Where the aluminium shin tube of a leg prosthesis meets its titanium ankle fitting, a 4.5 mm gap between the two end faces has to be filled, 1,000 times a year. The tube is 34 mm outside and 29 mm inside; the fitting has a 28.9 mm spigot that passes through the gap and is bonded into the tube, with a 1.2 mm radius at its root, and a seat 33 mm across. The joint is in view at the ankle and gets wet, and if the adhesive ever let go, this piece would carry the full 1,770 N of a push-off.

Wet aluminium pressed against titanium corrodes, so the end faces should be kept apart by something that doesn't conduct. Acetal does that, hardly swells in water and turns cleanly from bar.

The ring is 4.5 mm high with a 29 mm bore, which slips over the spigot. A 1.2 mm bevel at the bore's lower edge makes way for the radius at the spigot's root: it ends at 31.4 mm across, and the radius at 31.3. A bevel of 0.9 mm would end at 30.8, and the ring would ride on the radius, about 0.03 mm off its seat. What then bears on the fitting is a band from 31.4 to 33 mm across, 81 mm². Should the adhesive fail, 1,770 / 81 = 22 MPa, which acetal stands.

Outside it is 34.6 mm, so it stands 0.3 mm proud of the tube and hides its cut edge. A fine trim groove, 0.6 mm wide and 0.3 mm deep, runs round the middle. The ring is turned, grooved, bored and parted off.

The part in build123d (millimetres):

```python
"""Tube ring."""

import math
from build123d import *

TUBE_BORE = 29
RING_H = 4.5
RING_D, TRIM_W, TRIM_DEPTH = 34.6, 0.6, 0.3  # a fine groove runs round the ring


def outline(points, plane=Plane.XY):
    """A face through the corners (u, v); a third number rounds that corner."""
    at, corners = [Vector(*p[:2]) for p in points], []
    for k, p in enumerate(points):
        if len(p) < 3 or not p[2]:
            corners.append([at[k]])
            continue
        a, b = (at[k - 1] - at[k]).normalized(), (at[(k + 1) % len(at)] - at[k]).normalized()
        half = math.acos(a.dot(b)) / 2
        leg = p[2] / math.tan(half)
        corners.append([at[k] + a * leg, at[k] + (a + b).normalized() * (p[2] / math.sin(half) - p[2]), at[k] + b * leg])
    edges = []
    for this, following in zip(corners, corners[1:] + corners[:1]):
        if len(this) == 3:
            edges.append(Edge.make_three_point_arc(*this))
        if (this[-1] - following[0]).length > 1e-6:
            edges.append(Edge.make_line(this[-1], following[0]))
    face = Face(Wire(edges))
    return plane.from_local_coords(face if face.normal_at().Z > 0 else -face)


def half_section(*points):
    """A turned outline (radius, z), to be revolved about Z."""
    return outline(points, Plane.XZ)


def trim_groove(r, z):
    return [(r, z), (r - TRIM_DEPTH, z), (r - TRIM_DEPTH, z + TRIM_W), (r, z + TRIM_W)]


r, bore = RING_D / 2, TUBE_BORE / 2
with BuildPart() as ring:
    revolve(half_section((bore + 1.2, 0), (r, 0), *trim_groove(r, (RING_H - TRIM_W) / 2), (r, RING_H), (bore, RING_H), (bore, 1.2)), Axis.Z)  # the bevel clears the radius at the spigot's root

result = ring.part
```
